- Joins the two side frames of a hand-held satellite model and carries one wall and one cover plate.
- Datum: outer face x = 0 (inside is negative), mid-length y = 0, mid-height z = 0.
- Side frames: inner faces at y = ±41.5, with seats 1 deep, 7.3 high, from x = -12.5 to 1. An M2.5 screw enters each end at x = -8.5, z = 0, reaching 4 past the seat floor.
- Wall on x = 0: M2.5 screws at y = ±34.5, z = 0.25, reaching 4.5.
- Plate on z = 3.5: M2.5 screws at x = -3.5, y = ±38.
- Folded spring strips need 14 wide at y = ±23.25, down to z = -0.5.
- A 0.6 needle passes along x at y = 0, z = -1.5, also from inside.
- Circuit boards reach x = -6.5 for |y| < 28, and x = -12.5 beyond. At the bottom of the model the needle's guide tubes, 4.8 across, reach x = -5.5, and so does a small board on one side, at y = 8 to 30, z = 1.9 to 3.5.
- Load: half of a model of at most 700 g, 3.4 N. Indoors. 80 a year.

Screws arrive from three directions at each end, while the middle has only 5.5 mm before the guide tubes and the small board. So I mill a 5 x 7 mm beam, which clears them by 0.5 mm, with deeper ends, 11.5 mm deep and 11 mm long. There the end screw and the plate screw lie 5 mm apart, which leaves 2.5 mm of metal between their holes. The end and wall holes are blind, 6 and 6.5 mm deep; the plate holes go through.

The rib is 85 mm long, so both ends stand on the floors of their seats. Small chamfers on the outer edges help them in.

Two notches, 14 mm wide and 4 mm deep, let the strips in and leave 5 x 3 mm. Even if that section bore the full mid-span moment of 3.4 N, 71 N mm, the stress would be 9.5 MPa, which 6061-T6 carries easily. The needle hole is 2 mm, countersunk to 2.8 mm on the inside so that the point finds it.

The model, in build123d:

```python
"""Rib. Joins the side frames and carries a wall and a plate"""

from build123d import *

BODY = 100
HEIGHT = 113.5
RAIL = 8.5
INNER = BODY / 2 - RAIL
MIDDLE = HEIGHT / 2
FOOT = 7
BEAM_H = 7
BEAM_T = 5
BEAM_Z = MIDDLE - FOOT - BEAM_H / 2
FACE = INNER + BEAM_T
WINDOW_R = 3.5
NOTCH_W, NOTCH_DEPTH = 14, 4  # a folded tape and its lead dip into beam and wall
SEAT_DEPTH = 1  # locates a rib's end
RIB_LENGTH = 2 * (INNER + SEAT_DEPTH)
BOSS_W = 11.5
BOSS_L = 11
BOSS_R = 1
LEAD_IN = 0.3
JOINT_X = 38
JOINT_DEPTH = 6
WALL_DEPTH = 6.5
M25 = 2.5
X_WALL_PITCH = 69
WALL_RISE = 93
LINE_Z = 12
LINE_BORE = 2
BEAM_FUNNEL = 2.8
PLATE_X, PLATE_Y = 43, 38
TAPE_PITCH = 46.5
TAPE_YS = [-TAPE_PITCH / 2, TAPE_PITCH / 2]
DOWN = (Align.CENTER, Align.CENTER, Align.MAX)


def rib_outline():
    with BuildSketch() as outline:
        Rectangle(BOSS_W, RIB_LENGTH, align=(Align.MAX, Align.CENTER))
        chamfer(outline.vertices().group_by(Axis.X)[-1], LEAD_IN)
        with Locations((-BEAM_T, 0)):
            RectangleRounded(2 * BOSS_W, RIB_LENGTH - 2 * BOSS_L, WINDOW_R, align=(Align.MAX, Align.CENTER), mode=Mode.SUBTRACT)
        fillet(outline.vertices().group_by(Axis.X)[0], BOSS_R)
    return outline.sketch


with BuildPart() as rib:
    extrude(rib_outline(), BEAM_H / 2, both=True)
    with Locations(*[(0, y, BEAM_H / 2) for y in TAPE_YS]):
        Box(2 * BOSS_W, NOTCH_W, NOTCH_DEPTH, align=DOWN, mode=Mode.SUBTRACT)
    with Locations(*[(PLATE_X - FACE, side * PLATE_Y) for side in (-1, 1)]):
        Hole(M25 / 2)
    with Locations(*[Location((0, side * X_WALL_PITCH / 2, WALL_RISE / 2 - BEAM_Z), (0, 90, 0)) for side in (-1, 1)]):
        Cylinder(M25 / 2, WALL_DEPTH, align=DOWN, mode=Mode.SUBTRACT)
    with Locations(*[Location((JOINT_X - FACE, side * RIB_LENGTH / 2, 0), (-90 * side, 0, 0)) for side in (-1, 1)]):
        Cylinder(M25 / 2, JOINT_DEPTH, align=DOWN, mode=Mode.SUBTRACT)
    with Locations(Location((-BEAM_T, 0, MIDDLE - LINE_Z - BEAM_Z), (0, -90, 0))):
        CounterSinkHole(LINE_BORE / 2, BEAM_FUNNEL / 2, counter_sink_angle=90)

result = rib.part
```
